Twelve a year of this end cap are wanted for an electronics housing that works 500 m deep, with 5.0 MPa outside and air inside. The housing is a tube of 172 mm outside diameter, bored 152 mm for the first 21 mm, with six M5 threads on a 162 mm circle. Eleven electrical connectors and one optical, all M16x1.5 with 21 mm sleeves, must be plugged by hand; the main supply goes in the centre. Inside, the equipment tray's foot needs two M5 threads, 12 mm each side of centre and 35 mm below it, and an earth lug needs M4. Outside, a bonding strap needs M6.

The cap is a pressure plate full of holes, so thickness comes first. A 20 mm flange and a solid 20 mm spigot make 40 mm. As an unpierced disc it would see 1.24 × 5.03 × (81 / 40)² = 26 MPa. Between the centre port and the optical one, only 12 mm of each 28 mm is left, which raises that to about 60 MPa, still low for 6061-T6.

Ten ports lie on a 112 mm circle, 34.6 mm apart, so fingers get between the 21 mm sleeves. The optical plug has only 7 mm, so it goes in first.

The cap is turned, with the spigot 0.14 mm under the bore, and its ports are drilled in a jig. Two grooves take 3 mm O-rings, the second as a reserve. The sea presses the cap on, so six M5 screws suffice. Threads for tray and earth are blind, and add no leak path. Hard anodising protects it, with the earth points left bare.

CAD program (CadQuery, mm):

```python
"""Aft cap. z = 0 is the flange's seat on the tube, +z points out to the sea, and +y is up as the cap is fitted."""

import cadquery as cq
from math import cos, radians, sin

PITCH = {3: 0.5, 4: 0.7, 5: 0.8, 6: 1, 8: 1.25, 10: 1.5, 12: 1.75, 16: 2}
CLEAR = {3: 3.4, 4: 4.5, 5: 5.5, 6: 6.6, 8: 9, 12: 13.5, 16: 17.5}
SPIGOT_PLAY = 0.14  # the hard anodising of spigot and bore takes 0.06 of it
BOND_ON_CAP = (0, 74)
PORT = 16
PORT_PITCH = 1.5
CAN_BORE = 152
CAP_D, CAP_T, CAP_SPIGOT, CAP_PCD, CAP_SEALS, PORT_PCD = 180, 20, 20, 162, (6, 13), 112
TRAY_SCREWS = [(-12, -35), (12, -35)]
CAN_EARTH = (0, 30, -CAP_SPIGOT)


def polar(r, angle):
    return r * cos(radians(angle)), r * sin(radians(angle))


def circle_of(pcd, count, start=0):
    return [polar(pcd / 2, start + 360 * k / count) for k in range(count)]


def half_section(points):
    """The section of a turned piece, as (radius, z)."""
    return cq.Workplane("XZ").polyline(points).close()


def seal_groove(radius, z, cord):
    """Corners of an O-ring groove, with z rising: 20% squeeze, 75% fill."""
    floor, half = radius - 0.8 * cord, round(0.68 * cord, 1)
    return [(radius, z - half), (floor, z - half), (floor, z + half), (radius, z + half)]


def tapped(size, length):
    """A blind tapped hole going up from the origin; depth is that of the drill's point."""
    step = PITCH[size]
    r = round(size - step + 0.01, 1) / 2
    depth = round(length + 2 * step + 0.3 * size, 1)
    side = [(size / 2, -1), (size / 2, length), (r, length)]
    return half_section([(0, -1), *side, (r, depth - 0.6 * r), (0, depth)]).revolve(360, (0, 0), (0, 1))


CAP_SCREWS = circle_of(CAP_PCD, 6)
RING_PORTS, FIBRE_PORT = circle_of(PORT_PCD, 10), polar(28, 162)
AFT_PORTS = [*RING_PORTS, (0, 0), FIBRE_PORT]

r, spigot = CAP_D / 2, (CAN_BORE - SPIGOT_PLAY) / 2
grooves = [p for z in CAP_SEALS[::-1] for p in seal_groove(spigot, -z, 3)]

result = (
    half_section([(0, -CAP_SPIGOT), (spigot - 0.8, -CAP_SPIGOT), (spigot, 1.5 - CAP_SPIGOT), *grooves, (spigot, 0), (r, 0), (r, CAP_T - 1.5), (r - 1.5, CAP_T), (0, CAP_T)])
    .revolve(360, (0, 0), (0, 1))
    .faces(">Z")
    .workplane(origin=(0, 0, 0))
    .pushPoints(CAP_SCREWS)
    .hole(CLEAR[5])
    .pushPoints(AFT_PORTS)
    .cboreHole(PORT - PORT_PITCH, PORT, 17)
)

for x, y in TRAY_SCREWS:
    result = result.cut(tapped(5, 10).translate((x, y, -CAP_SPIGOT)))
result = result.cut(tapped(4, 9).translate(CAN_EARTH))
result = result.cut(tapped(6, 11).rotate((0, 0, 0), (1, 0, 0), 180).translate((*BOND_ON_CAP, CAP_T)))
```
